Design the end link of a prosthetic ring finger, with its pivot as datum, z toward the tip and y toward the back. It turns 90° toward the palm on a 3 mm pin in a fork with an 8.6 mm gap, round ends of 6.85 mm radius and a stop face 7.05 mm before the pivot; a return spring pulls at (y 2.8, z −3.7), and a 0.8 mm cord arrives at (−2.65, −9.3), needs a lever of 4 to 4.5 mm in a pinch, and ends in an eye on a 5 mm cleat, 3 mm long, whose axis leaves the back at z 32, tilted 22° toward the tip. A grip pad's flat back runs from (−5.3, 20.7) to (−10.6, 42); 50 N may push backward at z 37, the cord may pull 87 N, and 200 are made a year.

A slanting cord channel inside a fingertip suits sintered PA12, built on its side and then reamed where pin, dowel and cleat fit.

The tongue is 8 mm wide, 0.3 mm clear of each cheek. Its square back shoulder reaches 7 mm from the pivot and meets the fork's stop, which carries 50 × 37 = 1,850 N mm of backward push. The flanks clear the fork's round ends by 0.3 mm.

Left alone, the cord would stand away from the bent joint, and its lever would grow too long. A 2.5 mm steel dowel at (−4.2, 4.4) holds it in, and a rounded nose leaves 1.15 mm of nylon round the dowel's hole.

From there a 2 mm channel leads to the cleat and widens into a flat mouth, 4.8 × 1.4 mm, so that the two legs of the cord's eye can spread. The cleat's seat opens on the back, where a screwdriver reaches it. The pad gets its sloping flat and two peg holes.

CAD program (CadQuery, mm):

```python
"""Ring distal."""

import math
import cadquery as cq

GAP = 0.3  # between printed pieces that move
FIT = 0.15  # between printed pieces that don't
GLUE = 0.05
DRILL_POINT = 0.6  # 118 degrees: depth over radius
CLEAR = {1.6: 1.8, 2: 2.2, 3: 3.4, 4: 4.3}
DOWEL = 1.5
ROD = 2.5
CORD = 0.8
SEAM = 0.4
FINGERS = {"index": (18.2, 98, 5, 40, (22.5, -4)), "middle": (-0.3, 99, 1.5, 44, (-6, -11.6)),
           "ring": (-18.8, 97, -1.5, 42, (-24, -10.9)), "little": (-37.3, 94, -5, 37, (-32.2, -11.3))}
DISTAL_ROWS = [(-7.5, 6.6, -6.6, 6.7, 3.4), (3, 6.6, -6.6, 6.6, 3.4), (9, 6.3, -6.8, 6.2, 3)]
TIP_ROWS = [(-24, 5.8, -7, 4.8, 2.5), (-17, 6.4, -10.4, 2.5, 2.4), (-10, 6.9, -12.7, -0.1, 2.4), (-5, 6.1, -13, -2.6, 2.3),
            (-2, 4.5, -12.3, -4.8, 2.2), (-0.5, 2.5, -11, -6.8, 2), (0, 0.7, -9.6, -8.4, 2)]  # z from the tip
JOINT_R = 6.85
TONGUE_W, TONGUE_L, TONGUE_R = 8, 7, 4.2
PIVOT = 3
GROOVE_W, GROOVE_Y, GROOVE_Z = 2.4, -2.1, 6.2  # the tendon's way past the tongue
SPRING_WAY = 4.6
SPRING_Y = 2.9
ANCHOR = (2.8, 3.7)
TONGUE_GUIDE, NOSE_R = (-4.2, 4.4), 2.45  # y, z of the dowel that sets the tendon's lever about the pivot, and radius of the nose round it
PEG, PEG_H = 2.4, 1.2  # keys of the pads
TIP_PEGS = [(-3, -15), (3, -15)]
TIP_SEAT, TIP_SLOPE, TIP_PAD = -10.6, 14, 22  # the tip pad's seat: y at the tip, angle, length
TIP_SCREW, SEAM_Z = 10, 13
CLEAT_D, CLEAT_WASHER = 5, 1.4  # the ring round the tip screw's head
CLEAT_L = 3
CLEAT_POST = (3.2, 1.1)
CLEAT_DEEP = CLEAT_WASHER + CLEAT_POST[1]
LOOP_R, LOOP_Z = (CLEAT_POST[0] + CORD) / 2, CORD / 2 - CLEAT_DEEP  # the eye's centre line, from the screw's head
SPLICE_WAY, LEGS_WAY = 2, (4.8, 1.4, 9)  # channel of the splice; flat mouth for the eye's legs: wide, high, long
TIP_ZONE = (TIP_PAD, 8)


def rod(a, b, d):
    """A cylinder of diameter d from a to b."""
    a, b = cq.Vector(a), cq.Vector(b)
    return cq.Solid.makeCylinder(d / 2, (b - a).Length, a, b - a)


def block(x0, x1, y0, y1, z0, z1):
    return cq.Solid.makeBox(x1 - x0, y1 - y0, z1 - z0, cq.Vector(x0, y0, z0))


def polar(r, degrees):
    return r * math.cos(math.radians(degrees)), r * math.sin(math.radians(degrees))


def point(place, *xyz):
    return cq.Vector((place * cq.Location(xyz)).toTuple()[0])


def turned(profile):
    """A solid of revolution about z through (r, z) corners."""
    return cq.Workplane("XZ").polyline(profile).close().revolve(360, (0, 0, 0), (0, 1, 0))


def cleat_seat(beyond):
    """Room for a cleat's washer at z = 0, the cleat's reamed seat, and a way out for its swarf."""
    r, way, floor = CLEAT_D / 2, CLEAR[2] / 2, -CLEAT_DEEP - CLEAT_L
    return turned([(0, 3), (r + FIT, 3), (r + FIT, -CLEAT_DEEP), (r, -CLEAT_DEEP - 0.3), (r, floor), (r - 0.1, floor),
                   (way, floor - DRILL_POINT * (r - 0.1 - way)), (way, floor - beyond), (0, floor - beyond)])


def between(rows, s, stops=None):
    """The row at s, on curves that pass through the rows and never overshoot them."""
    stops = stops or [r[0] for r in rows]
    rates = [[(v - u) / (t1 - t0) for u, v in zip(a, b)] for a, b, t0, t1 in zip(rows, rows[1:], stops, stops[1:])]
    slopes = [rates[0], *([2 * p * q / (p + q) if p * q > 0 else 0 for p, q in zip(a, b)] for a, b in zip(rates, rates[1:])), rates[-1]]
    k = sum(s > t for t in stops[1:-1])
    h = stops[k + 1] - stops[k]
    t = (s - stops[k]) / h
    return [(1 + 2 * t) * (1 - t) ** 2 * a + t * (1 - t) ** 2 * h * p + t * t * (3 - 2 * t) * b + t * t * (t - 1) * h * q
            for a, b, p, q in zip(rows[k], rows[k + 1], slopes[k], slopes[k + 1])]


def squarish(degrees, n):
    """A point of the unit superellipse: n = 2 is round, 6 nearly square."""
    c, s = math.cos(math.radians(degrees)), math.sin(math.radians(degrees))
    r = (abs(c) ** n + abs(s) ** n) ** (-1 / n)
    return r * c, r * s


def hoop(points):
    edge = cq.Edge.makeSpline([cq.Vector(p) for p in points], periodic=True, parameters=list(range(len(points) + 1)))
    return cq.Wire.assembleEdges([edge])


def limb(rows, count=22):
    """A smooth solid along z through rows (z, half width, y0, y1, fullness)."""
    stops = [0]
    for a, b in zip(rows, rows[1:]):
        stops.append(stops[-1] + math.hypot(b[0] - a[0], 2 * max(abs(v - u) for u, v in zip(a[1:4], b[1:4]))))
    even = [between(rows, stops[-1] * k / (count - 1), stops) for k in range(count)]
    return cq.Solid.makeLoft([hoop([(half * u, (y0 + y1) / 2 + (y1 - y0) / 2 * v, z) for u, v in (squarish(18 * k - 90, n) for k in range(20))])
                              for z, half, y0, y1, n in even])


def limb_seam(rows, z, y0):
    """A fine groove round a limb, behind y0."""
    _, half, front, back, n = between(rows, z)
    core = hoop([((half - 0.45) * u, (front + back) / 2 + ((back - front) / 2 - 0.45) * v, z - SEAM)
                 for u, v in (squarish(18 * k - 90, n) for k in range(20))])
    return (cq.Workplane(obj=block(-15, 15, y0, y0 + 30, z - SEAM / 2, z + SEAM / 2))
            .cut(cq.Solid.extrudeLinear(core, [], cq.Vector(0, 0, 2 * SEAM))))


def tip_seat(length):
    """The seat of a fingertip's pad: z out of the finger, y toward the tip."""
    return cq.Plane(cq.Location((0, TIP_SEAT, length), (1, 0, 0), 90 + TIP_SLOPE))


def tip_head(length):
    """The head of the screw that keeps the tendon on its cleat, on the back of the fingertip; y looks toward the joint."""
    back = between(TIP_ROWS, -TIP_SCREW)[3]
    return cq.Location((0, back, length - TIP_SCREW), (1, 0, 0), -68) * cq.Location((0, 0, -0.35))


def tongue_outline(r, length, back):
    """A joint's tongue from the side: round toward the palm, with a square shoulder at the back that ends extension."""
    return (cq.Sketch()
            .circle(r)
            .polygon([(0, -1.2), (back, -1.2), (back, length), (0.35 * length, length), polar(r, 128), (0, -1.2)])
            .clean())


def spring_slot(floor):
    """The spring's way through a tongue that points along +z, its anchor's hole, and the tendon's groove down to y = floor."""
    half = SPRING_WAY / 2 - 0.1
    return (cq.Workplane(obj=block(-half, half, -8, SPRING_Y + SPRING_WAY / 2, 1.3, 9))
            .union(cq.Workplane(obj=block(-GROOVE_W / 2, GROOVE_W / 2, -9, floor, -GROOVE_Z, 4)))
            .union(cq.Workplane(obj=rod((-9, *ANCHOR), (9, *ANCHOR), DOWEL))))


def pegs(seat, places, grow=0.0):
    return (cq.Workplane(seat).workplane(offset=0.2)
            .pushPoints(places).circle((PEG + grow) / 2).extrude(-(0.2 + PEG_H + grow)))


def fingertip_rows(length):
    return DISTAL_ROWS + [(length + z, *rest) for z, *rest in TIP_ROWS]


def distal_way(length):
    """Ends of the tendon's channel, from the joint to the cleat."""
    return cq.Vector(0, TONGUE_GUIDE[0] + (ROD + CORD) / 2, TONGUE_GUIDE[1]), point(tip_head(length), 0, LOOP_R, LOOP_Z)


def splice_way(start, end):
    """The tendon's channel, which opens into a flat mouth level with the cleat's post."""
    wide, high, length = LEGS_WAY
    along = (end - start).normalized()
    mouth = end + along
    return (cq.Workplane(cq.Plane(mouth - along * length, (1, 0, 0), along))
            .rect(high - 0.2, high)
            .workplane(offset=length).rect(wide, high)
            .loft()
            .union(cq.Workplane(obj=rod(start - along * SPLICE_WAY, mouth, SPLICE_WAY))))


def pad_zone(seat, length, half):
    """All that lies over a tip pad's seat; it ends in an arc toward the hand."""
    return (cq.Workplane(seat)
            .moveTo(-half, 10)
            .lineTo(-half, half - length)
            .threePointArc((0, -length), (half, half - length))
            .lineTo(half, 10)
            .close()
            .extrude(12))


name = "ring"

length, shoulder = FINGERS[name][3], JOINT_R + GAP
distal = cq.Workplane(obj=limb(fingertip_rows(length), 30))

# room for the fork's cheeks
cheek = (
    cq.Workplane("YZ", origin=(TONGUE_W / 2, 0, 0))
    .moveTo(-9, -9)
    .lineTo(9, -9)
    .lineTo(9, 4)
    .lineTo(math.sqrt(shoulder ** 2 - 4 ** 2), 4)
    .threePointArc(polar(shoulder, 60), (0, shoulder))
    .lineTo(-9, shoulder)
    .close()
    .extrude(6)
)
distal = distal.cut(cheek).cut(cheek.mirror("YZ"))

tongue = cq.Workplane("YZ").placeSketch(tongue_outline(TONGUE_R, TONGUE_L, 8)).extrude(6, both=True).mirror("XY")
around = (
    cq.Workplane("YZ")
    .polyline([(-9, -9), (9, -9), (9, 0), (-TONGUE_R + 0.6, 0), (-TONGUE_R + 1.4, shoulder), (-9, shoulder)])
    .close()
    .extrude(6, both=True)
    .cut(tongue)
)
distal = distal.cut(around)

# nose of the tongue guide
nose = (
    cq.Workplane("YZ")
    .center(*TONGUE_GUIDE)
    .moveTo(-NOSE_R, shoulder - TONGUE_GUIDE[1])
    .lineTo(-NOSE_R, 0)
    .threePointArc((0, -NOSE_R), (NOSE_R, 0))
    .lineTo(NOSE_R, shoulder - TONGUE_GUIDE[1])
    .close()
    .extrude(TONGUE_W / 2, both=True)
)
distal = distal.union(nose)

seat = tip_seat(length)
result = (
    distal
    .cut(spring_slot(GROOVE_Y).mirror("XY"))
    .cut(rod((-9, 0, 0), (9, 0, 0), PIVOT))
    .cut(rod((-9, *TONGUE_GUIDE), (9, *TONGUE_GUIDE), ROD + 2 * GLUE))
    .cut(limb_seam(fingertip_rows(length), SEAM_Z, 0))  # across the back
    .cut(pad_zone(seat, *TIP_ZONE))
    .cut(pegs(seat, TIP_PEGS, 0.1))
    .cut(splice_way(*distal_way(length)))
    .cut(cq.Workplane(obj=cleat_seat(5).val().moved(tip_head(length))))
)
```
